The shoulder straps of an exoskeleton pull on two buckles behind the wearer's shoulders. This part carries them and sets their height.

Datum: the line through two M6 thumb screws, 30 mm either side of the middle, in a flat back plate.
- Buckles: 44 mm either side, 67 mm above the datum at the lowest setting; each on one M3 screw put in from the wearer's side, its head flush.
- Height travel: 60 mm upward, without tools and without taking the screws out.
- The back plate is 112 mm wide and reaches from 195 below to 15 above the datum. A window 76 mm wide opens it from 113 to 13 below. Two struts, 20 to 56 mm from the middle, cover its front face from 154 below the datum downward.
- Each strap pulls forward with up to 320 N.
- Worn against the back, so no sharp corners.
- 60 a year.

A strap pulls the top forward, so the slide must brace itself below the screws. I give it two long legs. Their tips end 39 to 51 mm from the middle, on the plate's rails outside the window. At the lowest setting they end 4 mm above the struts. At the highest they still bear 90 mm below the screws.

There the strap pulls 127 mm above the screws: 320 × 0.127 = 41 N m. The screw on that side takes 320 × 217 / 90 = 770 N. Beside its slot the leg is 29.4 mm wide net and 6.35 mm thick. If it takes the whole moment alone, it sees 206 MPa, under half the yield of 7075-T6.

Two slots 6.6 mm wide give the 60 mm of travel. Countersinks take the buckles' screws flush.

The part is flat, so it is laser-cut, drilled in a jig and tumbled. Its outer corners are rounded by 4 to 20 mm.

CAD program (FreeCAD, mm):

```python
"""Back slide. Carries the two shoulder strap anchors. Its legs bear on the back plate 90 mm below the thumb screws at the highest setting.
Drawn at the lowest setting: X across from the middle, Y up, the line through the thumb screws at Y = 1145; Z = 0 is the wearer's side."""

import math
import FreeCAD as App
import Part
from FreeCAD import Vector

BACK_TRAVEL = 60
CLEARANCE = {2.5: 2.9, 3: 3.4, 4: 4.5, 5: 5.5, 6: 6.6, 8: 9}
SUNK_HEAD = 2.24  # ISO 10642 head, in thread diameters
STUD_SLOT = 6.6  # for the M6 thumb screws
BACK_HALF = 56
BACK_SLIDE_T = 6.35
BACK_SLIDE_LOW = 995
THUMB_SCREWS = [(x, 1145) for x in (-30, 30)]
ANCHOR_X, ANCHOR_W, ANCHOR_Z = 44, 24, 1212


def outline(*corners):
    """A face through corners (x, y, radius)."""
    points, bends = [Vector(x, y, 0) for x, y, r in corners], []
    for k, (x, y, r) in enumerate(corners):
        p = points[k]
        a = (points[k - 1] - p).normalize()
        b = (points[(k + 1) % len(points)] - p).normalize()
        half = a.getAngle(b) / 2
        middle = (a + b).normalize()
        bends.append((p + a * (r / math.tan(half)), p + middle * (r / math.sin(half) - r), p + b * (r / math.tan(half))))
    edges = []
    for bend, following in zip(bends, bends[1:] + bends[:1]):
        edges.append(Part.Arc(*bend).toShape())
        if (following[0] - bend[-1]).Length > 1e-6:
            edges.append(Part.LineSegment(bend[-1], following[0]).toShape())
    return Part.Face(Part.Wire(edges))


def slot(x, high, low, width):
    r = width / 2
    a, b = Vector(x - r, high, 0), Vector(x + r, high, 0)
    c, d = Vector(x + r, low, 0), Vector(x - r, low, 0)
    return Part.Face(Part.Wire([
        Part.Arc(a, Vector(x, high + r, 0), b).toShape(),
        Part.LineSegment(b, c).toShape(),
        Part.Arc(c, Vector(x, low - r, 0), d).toShape(),
        Part.LineSegment(d, a).toShape(),
    ]))


def countersunk(x, y, depth, d):
    hole, sink = CLEARANCE[d], SUNK_HEAD * d
    sink_depth = (sink - hole) / 2
    head = Part.makeCone(sink / 2, hole / 2, sink_depth, Vector(x, y, 0))
    shank = Part.makeCylinder(hole / 2, depth - sink_depth, Vector(x, y, sink_depth))
    return head.fuse(shank)


inner, top, leg = ANCHOR_X - ANCHOR_W / 2, ANCHOR_Z + 8, BACK_SLIDE_LOW
half = [(inner, 1162, 10), (inner, top, 8), (BACK_HALF, top, 8), (BACK_HALF, 1085, 20), (51, leg, 4), (39, leg, 4), (20, 1075, 10), (20, 1138, 10)]
thickness = Vector(0, 0, BACK_SLIDE_T)
slots = [slot(x, z - 0.3, z - BACK_TRAVEL + 0.3, STUD_SLOT).extrude(thickness) for x, z in THUMB_SCREWS]
anchor_holes = [countersunk(x, ANCHOR_Z, BACK_SLIDE_T, 3) for x in (-ANCHOR_X, ANCHOR_X)]

flat = outline(*half, *[(-x, z, r) for x, z, r in half[::-1]]).extrude(thickness)
for tool in slots + anchor_holes:
    flat = flat.cut(tool)

result = flat
Part.show(result)
```
